We need the plate that ties a yacht steering drive together: 2,000 a year, for damp salt air. Datum: front face on the screw axis, y up.

A cover in front and a housing behind share one section: 112 mm wide, y −58 to 128, crowns R180, corners R10. The bearing holder has a 52 mm pilot and 56 mm collar at (0, 0), with a 60 mm clamping flange behind. It brings 4,700 N along the axis, both ways. The housing takes M6 screws at (±41, −36) and (±41, 108), M5 studs at (±33, 45), and 4 mm dowels at (−43, −27) and (43, 99), which stay in the plate.

The motor sits in front at (0, 71.35), with a 30 mm spigot and three M6 on a 58 mm circle, one at the top. It must shift 1 mm up or down to tension a belt. Grommets for 9 mm holes go at (±23, 111).

Pull is the hard case, because the plate then hangs on its screws. The load lies between the lower screws, 36 mm below, and the studs, 45 mm above, so the lower pair takes 2,611 N. The flange spreads the load round the bore. Bending across the 60 mm of metal left beside it is (2,611 × 36 − 2,350 × 17.8) / (60 × 6² / 6) = 145 MPa at 6 mm thick. At 4 mm it would be 326 MPa, above the 276 MPa yield of 6061-T6.

A flat outline suits laser cutting. The 52 mm bore and the dowel holes are then machined in one set-up, because they place screw and housing to each other. The dowel holes are 3.98 mm for a press fit.

The motor's three slots are 6.6 mm wide and 2 mm between centres, upright. The spigot's window is 33 mm, so it leaves 1.5 mm each way and never limits the shift.

The part in FreeCAD (millimetres):

```python
"""Chassis plate."""

import math
import FreeCAD as App
import Part
from FreeCAD import Vector

BODY_W, BODY_TOP, BODY_BELLY = 112, 128, 58
CROWN_R = 180
CORNER_R = 10
PLATE_T = 6
CASE_SCREWS = [(x, y) for x in (-41, 41) for y in (-36, 108)]
DOWELS = [(-43, -27), (43, 99)]
DOWEL_D = 4
LEAD_HOLES, LEAD_HOLE_D = [(-23, 111), (23, 111)], 9
PILLARS = [(-33, 45), (33, 45)]
MOTOR_WINDOW_D, MOTOR_SLOT = 33, 2  # the motor shifts in its slots to tension the belt
CLEAR = {3: 3.4, 4: 4.5, 5: 5.5, 6: 6.6, 10: 11}  # clearance holes, ISO 273 medium
LEAD_IN = 0.5  # chamfer at the mouth of a bore that takes a fit
HOLDER_PILOT_D = 52
MOTOR_Y = 71.35
MOTOR_PCD = 58
MOTOR_SCREWS = [(MOTOR_PCD / 2 * math.cos(math.radians(a)), MOTOR_PCD / 2 * math.sin(math.radians(a))) for a in (90, 210, 330)]
PRESS = 0.02


def body_section(inset=0):
    """Parallel sides between two crowns, with sharp corners."""
    half, top, belly = BODY_W / 2 - inset, BODY_TOP - inset, inset - BODY_BELLY
    sag = CROWN_R - inset - math.sqrt((CROWN_R - inset) ** 2 - half ** 2)
    a, b = Vector(half, top - sag, 0), Vector(-half, top - sag, 0)
    c, d = Vector(-half, belly + sag, 0), Vector(half, belly + sag, 0)
    upper = Part.Arc(a, Vector(0, top, 0), b)
    lower = Part.Arc(c, Vector(0, belly, 0), d)
    edges = [upper, Part.LineSegment(b, c), lower, Part.LineSegment(d, a)]
    return Part.Face(Part.Wire([e.toShape() for e in edges]))


def hole(x, y, d):
    return Part.makeCylinder(d / 2, PLATE_T, Vector(x, y, -PLATE_T))


def lead_in(x, y, d, mouth_d):
    """45 degree cone at the top of a bore."""
    depth = (mouth_d - d) / 2
    return Part.makeCone(d / 2, mouth_d / 2, depth, Vector(x, y, -depth))


def slot(x, y, length, d):
    """Slot along y, with length between the centres of its ends."""
    r, h = d / 2, length / 2
    a, b = Vector(x + r, y + h, 0), Vector(x - r, y + h, 0)
    c, e = Vector(x - r, y - h, 0), Vector(x + r, y - h, 0)
    edges = [
        Part.Arc(a, Vector(x, y + h + r, 0), b),
        Part.LineSegment(b, c),
        Part.Arc(c, Vector(x, y - h - r, 0), e),
        Part.LineSegment(e, a),
    ]
    face = Part.Face(Part.Wire([s.toShape() for s in edges]))
    return face.extrude(Vector(0, 0, -PLATE_T))


plate = body_section().extrude(Vector(0, 0, -PLATE_T))
corners = [e for e in plate.Edges if e.BoundBox.ZLength > PLATE_T / 2]
plate = plate.makeFillet(CORNER_R, corners)

cuts = [hole(0, 0, HOLDER_PILOT_D), lead_in(0, 0, HOLDER_PILOT_D, HOLDER_PILOT_D + 2 * LEAD_IN)]
for x, y in DOWELS:
    cuts += [hole(x, y, DOWEL_D - PRESS), lead_in(x, y, DOWEL_D - PRESS, DOWEL_D + 2 * LEAD_IN)]
cuts.append(hole(0, MOTOR_Y, MOTOR_WINDOW_D))
for x, y in MOTOR_SCREWS:
    cuts.append(slot(x, MOTOR_Y + y, MOTOR_SLOT, CLEAR[6]))
for places, d in ((CASE_SCREWS, CLEAR[6]), (LEAD_HOLES, LEAD_HOLE_D), (PILLARS, CLEAR[5])):
    for x, y in places:
        cuts.append(hole(x, y, d))

result = plate.cut(cuts).removeSplitter()
Part.show(result)
```
